To lock a hand rest at any height and angle, something must grip its smooth 10 mm stainless rod when a knob is tightened by hand with about 1.5 N m. The rod passes through a brass socket with a conical mouth: 14.8 mm in diameter at the top, narrowing by 12° a side over 8 mm to 11.4 mm. The knob's flat ledge comes down round the rod and presses on anything wider than 13.3 mm. The knob runs on the socket's M20 x 1 thread, and its rim meets the pillar underneath when the ledge is still 0.4 mm above the socket. It must still have travel left when the grip is tight. The clamp has to hold 50 N along the rod, must not mark it, and must let go by itself when the knob is slackened. It is used daily in a clean laboratory, and 60 are made a year.

A set screw would mark the rod and hold it at one point. A split cone grips it all round. Brass is softer than the stainless rod, so the rod stays smooth; the ring is turned from C360 bar and slit.

The bore is 10.03 mm, free to slide when slack. Closing that play takes only 0.1 mm off the circumference, which a single slit of 1.6 mm easily allows.

The outside matches the socket's 12° a side. That is steeper than greased brass's friction angle of about 9°, so the cone releases when the knob is loosened. Dry brass on brass can reach 17° and would stick, so the cone gets a smear of grease at assembly, and the bore none.

The collet is 8 mm long and stands 1 mm above the socket, so the ledge doesn't meet the socket when the grip is tight. The knob's rim would meet the pillar first, after 0.6 mm; closing the play takes only 0.07 mm of that. Its top is 15 mm wide, with a short straight land, and offers the ledge a ring to press on. With 9° of friction on every face, 1.5 N m on the knob's thread press the collet down with about 490 N, and the cone makes 490 / tan(12° + 9°) = 1280 N on the rod of it. I expect a hold of about 200 N, less the little that closing the ring takes, to be confirmed by test.

The part in OpenSCAD (millimetres):

```openscad
// Rod collet. The knob drives it into the socket's cone: 1.5 N m by hand hold the rod with about 200 N or 1 N m. z counts from the pillar's top, 8.2 under the socket's top.

$fn = 96;

ROD_D = 10;
SOCKET_H = 8.2;
COLLET_D = 15;
COLLET_L = 8;
COLLET_LAND = 0.6;
COLLET_TAPER = 12;
COLLET_SLIT = 1.6;
COLLET_TOP = SOCKET_H + 1;

bore_r = (ROD_D + 0.03) / 2;
chamfer = 0.3;
eps = 0.01;

function collet_d(z) = COLLET_D - 2 * (COLLET_TOP - COLLET_LAND - z) * tan(COLLET_TAPER);

low = COLLET_TOP - COLLET_L;

module collet() {
    difference() {
        rotate_extrude()
            polygon([
                [bore_r, low],
                [collet_d(low) / 2, low],
                [COLLET_D / 2, COLLET_TOP - COLLET_LAND],
                [COLLET_D / 2, COLLET_TOP],
                [bore_r + chamfer, COLLET_TOP],
                [bore_r, COLLET_TOP - chamfer]
            ]);
        translate([-COLLET_SLIT / 2, 0, low - eps])
            cube([COLLET_SLIT, COLLET_D, COLLET_L + 2 * eps]);
    }
}

collet();
```
